This is the fixed foot of a robot arm, 600 a year, measured from the middle of its underside with x forward. The pedestal below has M16 threads at radius 224 (0°, 120°, 240°) and 12 mm pins at radius 225 (±111.5°). On top, at z = 300, sits a reducer output with a 100 mm pilot and twelve M12 threads on a 144 mm circle, screwed from below; its oil drains at radius 30, 15°. A stop piece, 27.6 wide and 50 high, slides round radius 115 with its top at z = 314. It runs between two 28 × 35 × 103 buffers, centred 94° from the rear, which bulge 14 mm inward. A 33 mm cable bundle loops at radius 170, inside covers of inner radius 190 screwed at z = 48. It enters from a box whose back is at x = −250. Four M6 screws hold the box, at y = ±59 and z = 75 and 235, and two more at y = 59, z = 47 and 150 carry earth leads. The covers take eight M6 screws, at ±32°, ±82°, ±98° and ±138°. Two holders grip the bundle at radius 168.5, 104° and 148°, each on two M5 screws 14 apart, and an M6 screw at the same radius, 197°, takes another earth lead. A zeroing post with a 12 mm spigot stands at x = −228, z = 297. Loads are 5 kN m tilting, 2,600 N m turning and 60 kN on the stop.

Cables, oil and a stop track all meet in this part, so I cast it in A356. Sand moulds suit 600 a year, and one core forms the hollow trunk and another the cable duct.

The trunk is 142 in radius at the top with a 12 mm wall. It leaves room for the cable loop, and 5 kN m bends it with only about 7 N/mm².

The top is 50 thick under the screw heads. It needs that depth because the stop track is milled 36 deep into it, with 16 of floor below. The track widens inward at the buffers so that they can bulge.

Three lugs reach the foot bolts, each of which sees 5,000 / (1.5 × 0.224) = 15 kN. A step of radius 189.9 seats the covers. The duct at the rear ends in a flat face for the box. A drilled gallery leads the oil out through the trunk's front, to an M14 plug.

The model, in CadQuery:

```python
"""Base frame."""

import math
import cadquery as cq

RANGE = {"A1": (-185, 185), "A2": (-55, 115), "A3": (-210, 70), "A4": (-350, 350), "A5": (-135, 135), "A6": (-350, 350)}
OVERTRAVEL = 1  # degrees from a software limit to its buffer
DRAFT = 1.5
SLOPE = math.tan(math.radians(DRAFT))
LEAD = 0.5
PITCH = {5: 0.8, 6: 1}
CLEAR = {12: 13.5, 16: 18}
CBORE = {16: 36}
FOOT_R, FOOT_H, LUG_R, LUG_H, BOLT_R, BOLT_SEAT = 203, 36, 253, 26, 224, 23
DRUM_R = 192.5
STEP_R, STEP_H = 189.9, 58  # the drum's seat
TRUNK_R, TRUNK_T, BASE_H, BASE_TOP_T = 142, 12, 300, 52
DRAIN_R, DRAIN_AT, DRAIN_D, DRAIN_Z = 30, 15, 8, 280  # A1's oil runs out through the reducer's output and a gallery in the base
DUCT_X, DUCT_W, DUCT_H = -250, 150, 298
WINDOW_W = 92
WINDOW_Z = (STEP_H, 135)
BOX_Z = 165
LINK_BOND_AT = 197
TRACK_R, TRACK_W, TRACK_DEPTH = 115, 28, 36
TRACK_BUFFER_ARC = 21.5
TRACK_CORNER = 8.5
TRACK_BULGE = 14
SLUG_W = 27.6
SLUG_ARC = 16
STOP_CORNER = 2
DOG_R = 132
DOG_W = 23
DOG_ARC = 27
A1_GAUGE_R = 228
POST_D = 20
POST_Z = (297, 348)
POST_SPIGOT = (12, 16)
PILOT, OUT_PCD, OUT_M = 100, 144, 12
RING_SCREWS = 12
CORD = 3
SQUEEZED = 2.3
MOTOR_O_RING = 74
FLOOR_R = 168.5
HOLDER_SCREWS = (-7, 7)  # the holders of the moving loop can't swivel
BASE_HOLDERS = (148, 104)


def polar(r, angle):
    return r * math.cos(math.radians(angle)), r * math.sin(math.radians(angle))


def tangent(r, angle, along):
    """A point so far along a circle's tangent, counter-clockwise."""
    return tuple(a + b for a, b in zip(polar(r, angle), polar(along, angle + 90)))


def circle_of(d, count, start=0):
    return [polar(d / 2, start + 360 * k / count) for k in range(count)]


def level(z):
    """A horizontal workplane at a height."""
    return cq.Workplane("XY", origin=(0, 0, z))


def radial(r, angle, z):
    """A workplane that looks outward from the base's axis."""
    return cq.Workplane(cq.Plane((*polar(r, angle), z), (0, 0, 1), (*polar(1, angle), 0)))


def corners(points):
    """Each corner (x, y) or (x, y, radius) of an outline as its arc's start, middle and end."""
    out = []
    for k, p in enumerate(points):
        here, back, ahead = (cq.Vector(*q[:2]) for q in (p, points[k - 1], points[(k + 1) % len(points)]))
        if len(p) < 3 or not p[2]:
            out.append((here, None, here))
            continue
        u, v = (back - here).normalized(), (ahead - here).normalized()
        half = math.acos(u.dot(v)) / 2
        leg = p[2] / math.tan(half)
        out.append((here + u * leg, here + (u + v).normalized() * (p[2] / math.sin(half) - p[2]), here + v * leg))
    return out


def outline(workplane, points):
    """A closed wire of lines with rounded corners."""
    arcs = corners(points)
    pen = arcs[0][2]
    wire = workplane.moveTo(pen.x, pen.y)
    for start, middle, end in arcs[1:] + arcs[:1]:
        if (start - pen).Length > 1e-6:
            wire = wire.lineTo(start.x, start.y)
        if middle is not None:
            wire = wire.threePointArc((middle.x, middle.y), (end.x, end.y))
        pen = end
    return wire.close()


def oblong(x0, x1, y0, y1, r=0):
    return [(x0, y0, r), (x1, y0, r), (x1, y1, r), (x0, y1, r)]


def turned(profile):
    """A profile (radius, height) revolved about Z."""
    return outline(cq.Workplane("XZ"), profile).revolve(360, (0, 0, 0), (0, 1, 0))


def seen_as(length, r):
    """The angle under which a length across a radius is seen from the axis."""
    return math.degrees(math.asin(length / r))


def arc_slot(radius, angle, r, corner):
    """A slot along a circle about the origin; its corners begin at that angle to each side of x."""
    def end(side, wall):
        return *tangent(radius + wall, side * angle, side * corner), corner

    inner, outer = (((radius + wall) / math.cos(math.radians(angle)), 0, radius + wall) for wall in (-r, r))
    return [end(1, r), end(1, -r), inner, end(-1, -r), end(-1, r), outer]


def drill_point(d):
    return d / 2 / math.tan(math.radians(59))


def bored(workplane, points, size, depth, d, drill):
    """Cutters for threads or reamed holes, with the drilled hole that runs on below them."""
    hole = turned([(0, 0), (size / 2, 0), (size / 2, -depth), (d / 2, -depth), (d / 2, -drill), (0, -drill - drill_point(d))]).val()
    return workplane.pushPoints(points).eachpoint(lambda loc: hole.moved(loc), True)


def tapped(workplane, points, m, depth, drill=0, pitch=0):
    pitch = pitch or PITCH[m]
    return bored(workplane, points, m, depth, round(m - pitch + 1e-6, 1), drill or depth + 3 * pitch)


def reamed(workplane, points, d, depth, chips=0.8):
    """chips: how much deeper the drill goes"""
    return bored(workplane, points, d, depth, round(d - 0.2, 1), depth + chips)


LUG_ANGLES = (0, 120, 240)
CENTRE = [(0, 0)]
FOOT_BOLTS = circle_of(2 * BOLT_R, 3)
FOOT_PINS = [polar(BOLT_R + 1, angle) for angle in (111.5, -111.5)]
SLUG_SWING = RANGE["A1"][1] + OVERTRAVEL - 180 + DOG_ARC + SLUG_ARC + 2 * seen_as(STOP_CORNER, DOG_R - DOG_W / 2 + STOP_CORNER)
TRACK_BUFFER_AT = SLUG_SWING + SLUG_ARC + seen_as(TRACK_CORNER + STOP_CORNER, TRACK_R - SLUG_W / 2 + TRACK_CORNER) + TRACK_BUFFER_ARC
TRACK_FLOOR = cq.Plane((0, 0, BASE_H - TRACK_DEPTH), (-1, 0, 0), (0, 0, 1))
POST_SEAT = (-A1_GAUGE_R, 0, POST_Z[0])
BOX = cq.Plane((DUCT_X, 0, BOX_Z), (0, -1, 0), (-1, 0, 0))
BOX_SCREWS = [(x, y) for x in (-59, 59) for y in (-90, 70)]
BOND_SCREWS = [(-59, -15), (-59, -118)]  # through the box into the base, for the base's and the lid's earth leads
FRONT_SCREWS, REAR_SCREWS, DRUM_SCREW_Z = (-82, -32, 32, 82), (98, 138, 222, 262), 48

# Body
low = TRUNK_R + (BASE_H - STEP_H) * math.tan(math.radians(1.1))
base = turned([(0, 0), (FOOT_R, 0), (FOOT_R - 1, FOOT_H, 6), (STEP_R, FOOT_H), (STEP_R - 0.4, STEP_H), (low, STEP_H, 2), (TRUNK_R, BASE_H), (0, BASE_H)])
lug = outline(level(0), [(150, -92), (196, -62, 30), (LUG_R, -42, 34), (LUG_R, 42, 34), (196, 62, 30), (150, 92)]).extrude(LUG_H, taper=6)
for angle in LUG_ANGLES:
    base = base.union(lug.rotate((0, 0, 0), (0, 0, 1), angle))
base = base.union(outline(level(0), oblong(DUCT_X, -150, -DUCT_W / 2, DUCT_W / 2)).extrude(FOOT_H - 4, taper=DRAFT))
lean, inner = DUCT_H * SLOPE, -DRUM_R - 3
duct = cq.Solid.makeLoft([
    outline(level(z), [(DUCT_X, -w), (inner - k, -w, 8), (inner - k, w, 8), (DUCT_X, w)]).val()
    for z, w, k in ((0, DUCT_W / 2 + 2, 0), (DUCT_H, DUCT_W / 2 + 2 - lean, lean))])
base = base.union(duct)

# Rooms
top, r = BASE_H - BASE_TOP_T, TRUNK_R - TRUNK_T
trunk = turned([(0, -25), (STEP_R - 16, -25), (STEP_R - 14.5, -2.5), (STEP_R - 16, STEP_H - 14, 8), (r + 5, STEP_H - 14, 8), (r, top - 22, 20), (r - 22, top, 20), (0, top)])
window = outline(
    cq.Workplane("YZ", origin=(DUCT_X - 10, 0, 0)), oblong(-WINDOW_W / 2, WINDOW_W / 2, WINDOW_Z[0], DUCT_H - 20, 14)
).extrude(-DUCT_X - DRUM_R + 9)
pocket = outline(level(-2.5), oblong(DUCT_X + 12, -150, -60, 60, 10)).extrude(26, taper=3)
base = base.cut(trunk).cut(window).cut(pocket)

# Reducer pilot and output screws
pilot_r, ring_r = PILOT / 2, MOTOR_O_RING / 2 + CORD
pilot = turned([(0, 0), (pilot_r + LEAD, 0), (pilot_r, -LEAD), (pilot_r, -6.3), (ring_r, -6.3), (ring_r, -6 - SQUEEZED), (0, -6 - SQUEEZED)])
output_screws = circle_of(OUT_PCD, RING_SCREWS)
base = (
    base.cut(pilot.translate((0, 0, BASE_H)))
    .cut(level(BASE_H - BASE_TOP_T + 2).pushPoints(output_screws).circle(30 / 2).extrude(-3))
    .cut(level(BASE_H).pushPoints(output_screws).circle(CLEAR[OUT_M] / 2).extrude(-BASE_TOP_T))
)

# Stop track and buffer pockets
track = outline(
    cq.Workplane(TRACK_FLOOR), arc_slot(TRACK_R, TRACK_BUFFER_AT - TRACK_BUFFER_ARC + 2, TRACK_W / 2, TRACK_CORNER)
).extrude(TRACK_DEPTH)
buffer_pocket = outline(
    cq.Workplane(TRACK_FLOOR), arc_slot(TRACK_R - TRACK_BULGE / 2, TRACK_BUFFER_ARC, (TRACK_W + TRACK_BULGE) / 2, TRACK_CORNER)
).extrude(TRACK_DEPTH)
base = base.cut(track)
for side in (-1, 1):
    base = base.cut(buffer_pocket.rotate((0, 0, 0), (0, 0, 1), side * TRACK_BUFFER_AT))

# Drain hole and gallery
base = (
    base.cut(level(BASE_H - 6 - SQUEEZED).pushPoints([polar(DRAIN_R, DRAIN_AT)]).circle(DRAIN_D / 2).extrude(-11))
    .cut(tapped(radial(TRUNK_R + 0.5, DRAIN_AT, DRAIN_Z), CENTRE, 14, 14, TRUNK_R - DRAIN_R + 6, 1.5))
)

# Post face and hole
base = (
    base.cut(cq.Workplane("XY", origin=POST_SEAT).circle((POST_D + 2) / 2).extrude(2))
    .cut(reamed(cq.Workplane("XY", origin=POST_SEAT), CENTRE, POST_SPIGOT[0], 20))
)

# Foot bolts and pins
underside = cq.Plane((0, 0, 0), (1, 0, 0), (0, 0, -1))
base = (
    base.cut(level(0).pushPoints(FOOT_BOLTS).circle(CLEAR[16] / 2).extrude(LUG_H))
    .cut(level(BOLT_SEAT).pushPoints(FOOT_BOLTS).circle(CBORE[16] / 2).extrude(4))
    .cut(reamed(cq.Workplane(underside), FOOT_PINS, 12.1, LUG_H + 1))
)

# Threads for the hose holders, the box, the earth lead and the drum
holder_threads = [tangent(FLOOR_R, angle, along) for angle in BASE_HOLDERS for along in HOLDER_SCREWS]
base = (
    base.cut(tapped(level(STEP_H), holder_threads, 5, 10))
    .cut(tapped(cq.Workplane(BOX), BOX_SCREWS + BOND_SCREWS, 6, 14.5))
    .cut(tapped(level(STEP_H), [polar(FLOOR_R, LINK_BOND_AT)], 6, 13))
)
for angle in FRONT_SCREWS + REAR_SCREWS:
    base = base.cut(tapped(radial(STEP_R, angle, DRUM_SCREW_Z), CENTRE, 6, 12))

result = base
```
